- Nine lines rise through a robot's turning axis. This part seals round them and grips them, so that they turn with the upper casting.
- It sits in a round seat of 44 mm diameter. Its wall is 5.5 mm high. A steel plate on two pads covers it, 6.5 mm above the seat's floor, which leaves a 1 mm gap over the wall. Floor and plate each have a 37 mm hole.
- Datum: the seat's centre, with angles anticlockwise from forward, seen from above.
- One 10 mm line runs in the centre. Eight lie on a 13 mm radius: 7 mm at 0°, 9 at 47°, 6 at 91°, 6 at 124°, 9 at 166°, 9 at 220°, 8 at 270° and 8 at 317°.
- The lines are already in place, with their end contacts on, when the part is fitted.
- Dust and splashes from above; greased lines below.
- Yearly need: 400.

The part must seal nine lines of five different diameters at once and go on from the side. A disc of nitrile rubber, which withstands the grease, does both. It is 8 mm thick, and the plate squeezes its rim to 6.5 mm, or 19 %. The seat's wall holds the rim outside, all but its top 1 mm, where a little rubber can bulge out under the plate. So most of the rubber moves inward and closes on the lines. At 44.6 mm diameter the disc already starts with a light press fit.

Each hole has its line's own diameter. From each a 0.3 mm slit runs to the rim, so that the line is laid in without removing its contacts. The centre line's slit passes through the 7 mm hole at 0°, so the centre line goes in first.

The thinnest web, between the two 6 mm holes, is 26 × sin 16.5° − 6 = 1.4 mm. It lies within the 37 mm holes, so only the lines on either side support it once fitted. Laser cutting from sheet makes these webs and narrow slits without a mould.

The model, in CadQuery:

```python
"""Tube grommet."""

import math
import cadquery as cq


def polar(r, angle):
    return r * math.cos(math.radians(angle)), r * math.sin(math.radians(angle))


GROMMET_D = 44
GROMMET_THICK = 8


def slit(outline, places):
    """A rubber disc with a hole (d, place) for each cable, and a slit from there to its rim, through which the cable is laid in."""
    for d, (x, y) in places:
        hole = cq.Workplane("XY").center(x, y).circle(d / 2).extrude(GROMMET_THICK)
        gap = (
            cq.Workplane("XY")
            .box(40, 0.3, GROMMET_THICK, centered=(False, True, False))
            .rotate((0, 0, 0), (0, 0, 1), math.degrees(math.atan2(y, x)))
            .translate((x, y, 0))
        )
        outline = outline.cut(hole).cut(gap)
    return outline


LINES = {"power 1": 9, "encoder 1": 6, "power 2": 9, "encoder 2": 6, "power trunk": 10, "encoder trunk": 9, "air 1": 8, "air 2": 8, "user": 7}  # diameters
LOOM_LANES = {"air 1": 270, "air 2": 317, "user": 0, "power 2": 47, "encoder 2": 91, "encoder 1": 124, "power 1": 166, "encoder trunk": 220}  # round the power trunk, as they lie in the gland
GROMMET_LANES = {"power trunk": (0, 0), **{name: polar(13, angle) for name, angle in LOOM_LANES.items()}}

result = slit(
    cq.Workplane("XY").circle(GROMMET_D / 2 + 0.3).extrude(GROMMET_THICK),
    [(LINES[name], at) for name, at in GROMMET_LANES.items()],
)
```
